Line crews need two points on a painted transformer tank where an earth wire can be bolted on, and this part is one such point. It is joined to a hollow cooling fin of 1.5 mm sheet, 8 mm wide over its outside: one stands on the fin's upper end, the other points outward from the same fin's tip. The wire, 16 mm² copper, ends in a lug 22 wide and 2 thick with a hole for M12, clamped by an M12 bolt and nut with washers 24 across; the contact has to stay good in rain and frost for the life of the tank, and the yearly need is 1,000.

The contact face can't be painted, and bare mild steel would rust under the lug. The tab is therefore stainless steel 304, which can be welded to the fin and left bare. It is laser cut from 5 mm plate and tumbled, with no bend or thread, so the same piece serves in both positions.

The fin is 8 wide, so a 5 mm plate set on its middle leaves 1.5 on each side for a weld. The hole is 13.5 for the M12 bolt, and its centre stands 16 from the fin. A washer of 24 then ends 4 mm short of the fin and clears the weld.

The tab is 28 wide with a round end about the hole. That carries the whole washer with 2 mm to spare and leaves 7 mm of metal round the hole.

The model, in CadQuery:

```python
"""Earth tab."""

import cadquery as cq

CLEAR = {3: 3.4, 4: 4.5, 6: 6.6, 8: 9, 10: 11, 12: 13.5, 16: 18}
EARTH_TAB_W = 28
EARTH_TAB_T = 5
EARTH_TAB_REACH = 16
width = EARTH_TAB_W
reach = EARTH_TAB_REACH
hole = CLEAR[12]
t = EARTH_TAB_T

result = (
    cq.Workplane("XZ")
    .moveTo(-width / 2, 0)
    .lineTo(width / 2, 0)
    .lineTo(width / 2, reach)
    .threePointArc((0, reach + width / 2), (-width / 2, reach))
    .close()
    .moveTo(0, reach)
    .circle(hole / 2)
    .extrude(t / 2, both=True)
)
```
